Inside a robot's waist and shoulder reducers, a flexible steel cup bolts to the output hub, and this part lies between them; it also keeps the inner ring of the output bearing in place. On the hub's end face, which is Ø30, stand a Ø10 centring pilot and two 3 mm dowels on Ø21.5; six M5 screws on Ø19 pass from the cup's Ø27.2 boss into the hub, and round the hub lies the bearing's inner ring, from Ø30 to Ø41.6 and 0.02 mm proud of the face, with its outer ring starting at Ø42.6. Up to 138 N m passes through the joint in an emergency stop; it runs in grease, and two per robot make 1,600 a year.

The plate has to be flat and parallel above all, because the cup runs only as true as its seat. I turn it from C45 bar and grind both faces. It is 3 mm thick.

It lies solid on the hub, so the M5 screws clamp steel on steel and keep their tension. Its Ø39 rim reaches 4.5 mm out over the bearing's inner ring and nips it by the 0.02 mm it stands proud. It stays 1.8 mm short of the outer ring, which must turn freely.

The bore is 0.045 mm over the pilot. Screw holes are 5.3 mm. The dowel holes are reamed 0.02 mm over size, so the dowels pass through without loading the plate and bear in hub and cup alone. Edges are broken 0.3 mm, and the plate is blackened.

The part in CadQuery (millimetres):

```python
"""Bearing plate 17. Its underside, which lies on the hub's end face, is at z = -24.4; the cup's side is up."""

import cadquery as cq

FIT = 0.04
SLIP = 0.02  # a pair of dowels is pressed into one piece; the other's holes are reamed so much over size, for the scatter of their distance
SHIM = 39  # outside

# strain wave cup set, size 17; z = 0 is the circular spline's seat, the output lies below
CUP_DEPTH, CUP_BORE, CUP_BOLT_CIRCLE, CUP_THREAD = 21.4, 10, 19, 5
PLATE = 3  # bearing plate
CUP_CLEAR = 0.3
CUP_PIN = 3  # two hardened dowels in each keyed drive's flexspline
CUP_PIN_CIRCLE = 21.5  # the pin holes of the cup sets' bosses
EDGE = 0.3


def bearing_plate():
    """Lies solid on the hub and seats the flexspline; its rim holds the bearing's inner ring on the shim"""
    top = -CUP_DEPTH
    plate = (
        cq.Workplane("XY", origin=(0, 0, top - PLATE))
        .circle(SHIM / 2)
        .circle((CUP_BORE + FIT) / 2)
        .extrude(PLATE)
        .faces("|Z")
        .edges()
        .chamfer(EDGE)
    )

    # screw holes
    plate = (
        plate.copyWorkplane(cq.Workplane("XY", origin=(0, 0, top)))
        .polarArray(CUP_BOLT_CIRCLE / 2, 30, 360, 6)
        .hole(CUP_THREAD + CUP_CLEAR)
    )

    # dowel holes, midway between the screws. A flexspline's holes are reamed to match those of its hub, so that the dowels bear without play.
    pin_hole = CUP_PIN + SLIP
    return (
        plate.copyWorkplane(cq.Workplane("XY", origin=(0, 0, top)))
        .polarArray(CUP_PIN_CIRCLE / 2, 0, 360, 2)
        .cskHole(pin_hole, pin_hole + 2 * 0.3, 90)
    )


result = bearing_plate()
```
